- Job: a coloured shield on the front of a walking toy's shin, just below the knee.
- Datum: the knee's axis at mid-shin; Y up, Z forward.
- Shin: two half shells that meet on the centre plane and must still part for repair. Its front skin, supplied as a surface, lies about 26 mm forward at Y = −21, 24 mm at Y = −11.5 and 20 mm at Y = −5.
- The seam has two 2.6 mm holes facing forward, at Y = −11.5 and −16.5.
- The thigh rocks 8° each way above: stay below Y = 2.
- No working load, only knocks and prying fingers.
- Two per toy, 400,000 a year.

A flat-faced shield suits a knee, but the shin curves away behind it. The piece is about 1.9 mm thick at its foot and would be some 6 mm at Y = −5. Above Y = −9.5 it is therefore hollowed from behind to a 1.6 mm wall, which limits sink marks on the face there. Below, it stays solid for the pegs and the cement, and is 3.8 mm thick at Y = −9.5, so a sink mark can still show just under the slot.

It is moulded in coloured ABS. The outline narrows from 25 mm at the top to 12 mm at the foot, and the top stays at Y = 0.5, clear of the thigh. The face leans back 5° toward the top. Its edges are rounded to 1.4 mm for small hands, and a shallow slot decorates it, which leaves 1.0 mm of wall behind it.

Behind, it follows the skin of the shin's half on the toy's left, with 0.05 mm left for cement. Two 2.5 mm pegs enter the seam's holes and set its place. Cement goes on that half only, so that the other can be taken off. The halves part sideways, and a back that followed the curve on both would hook round the free one, by 0.5 mm at Y = −9.5, 1 mm at Y = −5 and nearly 2 mm near the top. Over the free half the back therefore runs straight sideways from the skin's profile at the seam, 0.1 mm clear of it. This leaves a slit along that edge, 0.6 mm wide at Y = −9.5, 1.1 mm at Y = −5 and about 2 mm near the top, where a fingernail can catch. With the cement always on the toy's left half of each shin, one guard serves both. The sides lean 2°, and pegs and hollow draw straight back.

The model, in FreeCAD:

```python
"""Knee guard."""

import math
import FreeCAD as App
import Part
from FreeCAD import Vector

DRAFT, CORE_DRAFT, SKIN_DRAFT = 1.0, 0.6, 1.5
CEMENT = 0.05  # gap under a cemented trim piece
GUARD_CLEAR = 0.1  # gap over the shin's free half, which must slide off sideways
TALL = 42  # higher than any half shell
PEG_D = 2.5
SHIN_CENTRE, SHIN_REACH, SHIN_HEIGHT = (-2.5, -26), (24.5, 26.5, 23.5, 14), 22.5
SHIN_CORNERS, SHIN_FULL, SHIN_TAPER = (3.6, 3.2, 4.5, 4.5), (4, 5, 3.4, 4), (0.14, 0)
GUARD_OUTLINE, GUARD_FACE, GUARD_BACK = [(0, 0.5), (12.6, 0.5, 2.5), (6.2, -21, 2.5), (0, -21)], 27.6, 14.4
GUARD_LEAN, GUARD_SLOT, GUARD_SLOT_Y, GUARD_PEGS = 5, (10.5, 2.8), -7.5, (-11.5, -16.5)


def shape(corners, z, grow=0):
    """A wire at height z through counterclockwise corners (x, y) or (x, y, radius), grown all round by so much."""
    points = [Vector(c[0], c[1], z) for c in corners]
    ends, arcs = [], []
    for k, corner in enumerate(corners):
        into = (points[k] - points[k - 1]).normalize()
        out = (points[(k + 1) % len(points)] - points[k]).normalize()
        at = points[k] + (into + out).cross(Vector(0, 0, grow)) * (1 / (1 + into.dot(out)))
        radius = corner[2] + grow if len(corner) > 2 else 0
        if radius > 0.1:
            half = into.getAngle(out) / 2
            start = at - into * (radius * math.tan(half))
            end = at + out * (radius * math.tan(half))
            middle = at + (out - into).normalize() * (radius / math.cos(half) - radius)
            ends.append((start, end))
            arcs.append(Part.Arc(start, middle, end).toShape())
        else:
            ends.append((at, at))
            arcs.append(None)
    edges = []
    for k, arc in enumerate(arcs):
        edges.append(Part.LineSegment(ends[k - 1][1], ends[k][0]).toShape())
        if arc:
            edges.append(arc)
    return Part.Wire(edges)


def twin(corners):
    """The corners of an outline that is symmetric about X = 0, from those of its right half."""
    right = [c for c in corners if c[0]]
    return [(-c[0], *c[1:]) for c in right] + right[::-1]


def oblong(x0, x1, y0, y1, radius=0):
    return [(x, y, radius) if radius else (x, y) for x, y in ((x0, y0), (x1, y0), (x1, y1), (x0, y1))]


def pill(size):
    return oblong(-size[0] / 2, size[0] / 2, -size[1] / 2, size[1] / 2, min(size) / 2 - 0.05)


def slab(corners, z0, z1, draft=DRAFT, grow=0):
    """An outline drawn from z0 to z1; it narrows on the way by the draft, or widens if that is negative."""
    narrowing = abs(z1 - z0) * math.tan(math.radians(draft))
    return Part.makeLoft([shape(corners, z0, grow), shape(corners, z1, grow - narrowing)], True, True)


def peg(at, d, z0, z1, draft=CORE_DRAFT):
    """A round pin or bore of diameter d at z0, which narrows toward z1."""
    length = abs(z1 - z0)
    tip = d / 2 - length * math.tan(math.radians(draft))
    return Part.makeCone(d / 2, tip, length, Vector(at[0], at[1], z0), Vector(0, 0, z1 - z0))


def form_point(turn, rise):
    """The point of a skin at an angle round its rim and an angle up from the parting plane."""
    c, s = math.cos(turn), math.sin(turn)
    across, along = (0 if c >= 0 else 2), (1 if s >= 0 else 3)
    n = SHIN_CORNERS[{(0, 1): 0, (2, 1): 1, (2, 3): 2, (0, 3): 3}[across, along]]
    m = SHIN_FULL[across] * c * c + SHIN_FULL[along] * s * s
    rim = (abs(c) ** n + abs(s) ** n) ** (-1 / n)
    x, y = rim * c * SHIN_REACH[across], rim * s * SHIN_REACH[along]
    ray = (abs(math.cos(rise)) ** m + abs(math.sin(rise)) ** m) ** (-1 / m)
    z = ray * math.sin(rise) * SHIN_HEIGHT
    r = ray * math.cos(rise) * (1 - math.tan(math.radians(SKIN_DRAFT)) * z / math.hypot(x, y))
    slim = 1 - SHIN_TAPER[along // 2] * (math.hypot(r * y / SHIN_REACH[along], 0.15) - 0.15)
    return SHIN_CENTRE[0] + r * x * slim, SHIN_CENTRE[1] + r * y, z * slim


def even_steps(curve, start, end, count):
    """count + 1 values from start to end that lie evenly along a curve."""
    fine = [start + (end - start) * k / 120 for k in range(121)]
    points = [curve(t) for t in fine]
    run = [0]
    for a, b in zip(points, points[1:]):
        run.append(run[-1] + math.dist(a, b))
    steps = []
    for k in range(count + 1):
        s = run[-1] * k / count
        i = min(sum(1 for r in run if r <= s), 120)
        steps.append(fine[i - 1] + (fine[i] - fine[i - 1]) * (s - run[i - 1]) / (run[i] - run[i - 1]))
    return steps


def form_net(around=44, rings=14, step=0.001):
    """Rings of points and normals on a skin, from its rim to its crown."""
    def at(t, rise):
        return Vector(*form_point(t, rise))

    net = []
    for turn in even_steps(lambda t: form_point(t, 0), math.pi / 2, 2.5 * math.pi, around)[:-1]:
        rises = even_steps(lambda rise: form_point(turn, rise), 0, math.radians(87), rings)
        column = []
        for r in rises:
            normal = (at(turn + step, r) - at(turn - step, r)).cross(at(turn, r + step) - at(turn, r))
            column.append((at(turn, r), normal.normalize()))
        net.append(column)
    return list(zip(*net))


def dome(inset=0):
    """The solid under a skin, set in (or out, if negative) along its normals."""
    net = form_net()
    rings = [[p - normal * inset for p, normal in ring] for ring in net]
    rings[0] = [p - Vector(normal.x, normal.y, 0).normalize() * inset for p, normal in net[0]]
    rings[-1] = [Vector(p.x, p.y, SHIN_HEIGHT - inset) for p in rings[-1]]
    wires = []
    for ring in rings:
        curve = Part.BSplineCurve()
        curve.interpolate(Points=ring, PeriodicFlag=True, Parameters=[float(k) for k in range(len(ring) + 1)])
        wires.append(Part.Wire([curve.toShape()]))
    return Part.makeLoft(wires, True, False, False, 8)


def whole(inset=0):
    """Both halves of a skin as one solid."""
    half = dome(inset)
    return half.fuse(half.mirror(Vector(0, 0, 0), Vector(0, 0, 1)))


def from_ahead(body):
    """A shin or foot as its front trim sees it: Z points forward."""
    return body.rotated(Vector(0, 0, 0), Vector(0, 1, 0), 90)


def guard_front(inset=0):
    return App.Placement(Vector(0, GUARD_OUTLINE[-1][1], GUARD_FACE - inset), App.Rotation(Vector(1, 0, 0), -GUARD_LEAN))


def guard_body(inset):
    body = slab(twin(GUARD_OUTLINE), GUARD_BACK - inset, GUARD_FACE + 1, 2, -inset)
    above = Part.makeBox(2 * TALL, 2 * TALL, TALL, Vector(-TALL, -TALL, 0))
    body = body.cut(above.transformed(guard_front(inset).toMatrix()))
    if inset:
        return body
    top = max(body.Faces, key=lambda f: f.CenterOfMass.z)
    return body.makeFillet(1.4, top.Edges)


slot = guard_front() * App.Placement(Vector(0, GUARD_SLOT_Y - GUARD_OUTLINE[-1][1], 0), App.Rotation())
seam = min(dome(-GUARD_CLEAR).Faces, key=lambda f: f.CenterOfMass.z)  # the shin's profile where its halves meet

guard = guard_body(0)
guard = guard.cut(slab(pill(GUARD_SLOT), -0.6, 1, -10).transformed(slot.toMatrix()))
guard = guard.cut(from_ahead(whole(-CEMENT)))
guard = guard.cut(guard_body(1.6).common(slab(oblong(-20, 20, -9.5, 9), 0, TALL)))
guard = guard.cut(from_ahead(seam.extrude(Vector(0, 0, -20))))  # the free half's way out, toward -X, the toy's right
guard = guard.fuse([peg((0, y), PEG_D, GUARD_FACE - 1.5, GUARD_FACE - 6) for y in GUARD_PEGS])

result = guard.removeSplitter()
Part.show(result)
```
